On the back of a foam toy quadcopter sits a cover that clamps the foam to the frame below and guides the power button. Take the middle of the craft as datum, heights from the floor. The foam's seat is at 34.6 mm. A circuit board's top is at 23.3 mm, backed by the frame at (9.2, 10) and (-9.2, -10), where 1.7 mm tapping screws come up from below and stand 6 mm out of the board.

The button is a 9.2 mm round in the middle, flush at 36.4 mm; it moves down 0.9 mm, and the cover must stop its rim at 32.4 mm on the way up. Four rotor openings of 49 mm, centred 42 mm away ahead, behind, left and right, limit the plan. A child may press on it with 30 N. Yearly need: 100,000.

The 30 N must not rest on soft foam alone, so two posts run down from the plate to the board, right over the frame's supports. Each carries 15 N on about 7 mm² at its tip, or 2 MPa. The same posts take the screws in 1.35 mm pilots, which leaves the outside free of screw heads.

It is injection moulded in ABS with a 1 mm plate. The plan is an H: the middle panel, 27.4 mm long, stops about 3 mm short of the front and rear openings, while a rail on each side runs on beside their curve and is 36.6 mm long. The plate spreads the clamping over the foam.

The panel is hollow underneath to keep its wall near 1 mm. A collar hangs from it to 32.4 mm, guides the button over 4 mm of height and stops its rim. The bore is 9.75 mm at the bottom and narrows upward with its draft.

The model, in CadQuery:

```python
"""Spine cover."""

import math
import cadquery as cq

WALL, DRAFT, CORE_DRAFT, ROOT_R, PLAY = 1, 1, 0.6, 0.3, 0.2
ARM_TOP = 22.5
PILOT_D = 1.35
BOSS_D = 3.8
POST_X, POST_Y = 9.2, 10
COVER_POSTS = [(POST_X, POST_Y), (-POST_X, -POST_Y)]
BOARD_T = 0.8
BOARD_Z = ARM_TOP
BOARD_TOP = BOARD_Z + BOARD_T
COVER_Z, PANEL_W, PANEL_L, PANEL_TOP = 34.6, 14.6, 27.4, 36.4
RAIL_X, RAIL_W, RAIL_END, RAIL_TOP = 8.9, 1.6, 18.4, 37
TAB_X, TAB_W, TAB_L, TAB_TOP = 11.6, 2.2, 23, 36.5
BUTTON_D = 9.2
COLLAR_Z = 32.4


def slope(angle):
    return math.tan(math.radians(angle))


def both_sides(half):
    return half + [(-x, y) for x, y in half[::-1]]


def centred(width, length, radius):
    return cq.Sketch().rect(width, length).vertices().fillet(radius)


def drafted(sketch, z0, z1, draft=DRAFT, x=0):
    """The sketch at z0, drawn up to z1 and narrowing on its way."""
    return cq.Workplane("XY", origin=(x, 0, z0)).placeSketch(sketch).extrude(z1 - z0, taper=draft)


def peg(x, y, d, z0, z1, draft=DRAFT):
    """A round of diameter d at z0 that narrows toward z1."""
    high = abs(z1 - z0)
    way = cq.Vector(0, 0, 1 if z1 > z0 else -1)
    return cq.Workplane(obj=cq.Solid.makeCone(d / 2, d / 2 - high * slope(draft), high, cq.Vector(x, y, z0), way))


def lead_in(x, y, d, z, way, size=0.3):
    """The chamfer at the mouth of a bore of diameter d that runs up (1) or down (-1) from z."""
    return peg(x, y, d + 2 * size, z, z + way * (size + 0.1), 45)


def cover_plan():
    """An H: the panel, a rail along each side of it, and a wing for each tab."""
    inner, outer, wing = RAIL_X - RAIL_W / 2 - 0.1, RAIL_X + RAIL_W / 2 + 0.1, TAB_X + TAB_W / 2 + 0.3
    end = [(inner, PANEL_L / 2 + 0.2), (inner, RAIL_END), (outer, RAIL_END),
           (outer, TAB_L / 2 + 1), (wing, TAB_L / 2 + 1)]
    corners = both_sides([(x, -y) for x, y in end] + end[::-1])
    return cq.Sketch().polygon(corners + corners[:1]).vertices(">X or <X").fillet(1)


plate, hole = COVER_Z + WALL, BUTTON_D + 2 * PLAY

part = drafted(cover_plan(), COVER_Z, plate)
part = part.union(drafted(centred(PANEL_W, PANEL_L, 0.6), plate, PANEL_TOP, 15))
for way in (1, -1):
    rail = (
        cq.Workplane("XY", origin=(way * RAIL_X, 0, plate))
        .rect(RAIL_W, 2 * RAIL_END - PLAY)
        .extrude(RAIL_TOP - plate, taper=5)
        .faces(">Z").edges().fillet(0.4)
    )
    tab = drafted(centred(TAB_W, TAB_L, 0.5), plate, TAB_TOP, 15, x=way * TAB_X)
    part = part.union(rail).union(tab)
part = part.cut(drafted(centred(PANEL_W - 1.2, PANEL_L - 2.2, 0.6), COVER_Z, PANEL_TOP - WALL, 15))
part = part.union(peg(0, 0, hole + 2.2 * WALL, PANEL_TOP - WALL, COLLAR_Z))  # guide of the button

post_d = BOSS_D + 0.2
for x, y in COVER_POSTS:
    part = part.union(peg(x, y, post_d, COVER_Z, BOARD_TOP))
# the inside corners where the posts meet the plate
part = (
    part.edges("%CIRCLE")
    .filter(lambda e: abs(e.radius() - post_d / 2) < 0.01 and abs(e.Center().z - COVER_Z) < 0.01)
    .fillet(ROOT_R)
)

part = part.cut(peg(0, 0, hole + 0.15, COLLAR_Z, PANEL_TOP)).cut(lead_in(0, 0, hole + 0.15, COLLAR_Z, 1, 0.2))
# cored holes for the tapping screws
for x, y in COVER_POSTS:
    part = part.cut(peg(x, y, PILOT_D + 0.05, BOARD_TOP, COVER_Z, CORE_DRAFT)).cut(lead_in(x, y, PILOT_D, BOARD_TOP, 1))

result = part
```
